Behind the fuel bay of a target drone lies the parachute's bay. Its floor carries the packed parachute and also ties the engine's firewall to the frames ahead.

From the firewall's rear face, x forward:

- Firewall: x = 0 to 9, with a slot 60.2 mm wide and 6.7 mm high on the centre line. The floor lies against the slot's lower side.
- Rear frame: x = 110 to 116, with an opening 132.2 mm wide whose lower edge supports the floor.
- Main frame: its rear face is at x = 318.
- Two side walls, 4 mm thick, stand on the floor with their outer faces 132 mm apart. A cross wall stands at x = 52 to 56.
- Loads: a 1.14 kg pack at 5 g, 56 N down; and 275 N along x from the engine.
- Every gram counts. Petrol vapour, -15 to 40 °C.
- Yearly need: 150.

This is a flat panel that has to set other panels square, so I cut it from 4 mm plywood with a laser. Slots and tabs then cost nothing extra.

The panel is 132 mm wide and runs from the firewall's front face to the main frame. A tab 60 mm wide and 9 mm long goes on through the firewall's slot, to place it and to give the glue a hold.

Eight 42 mm holes in two rows save weight. They leave 48 mm of width between them and the edges, so the 275 N from the engine gives 275 / (48 x 4) = 1.4 MPa. The holes keep clear of the rear frame and the cross wall, where the glue lines are, and leave 15 mm along each edge for the side walls.

The model, in CadQuery:

```python
"""Bay floor.

x runs forward, with the firewall's rear face at x = 190; y = 0 is the centre line, and z = 0 the floor's underside.
"""

import cadquery as cq

RIGHT = -1
LEFT = 1
HANDS = (RIGHT, LEFT)
THIN_PLY = 4
FIREWALL = 9
FIREWALL_X = 190
MAIN_FRAME_X = 508
BAY_W = 132
FLOOR_TAB = 60


def board_between(rear, front, width):
    return (
        cq.Workplane("XY")
        .center((rear + front) / 2, 0)
        .rect(front - rear, width)
        .extrude(THIN_PLY)
    )


holes = [(x, 30 * hand) for x in (273, 345, 405, 470) for hand in HANDS]

result = (
    board_between(FIREWALL_X + FIREWALL, MAIN_FRAME_X, BAY_W)
    .union(board_between(FIREWALL_X, MAIN_FRAME_X, FLOOR_TAB))
    .cut(cq.Workplane("XY").pushPoints(holes).circle(42 / 2).extrude(THIN_PLY))
)
```
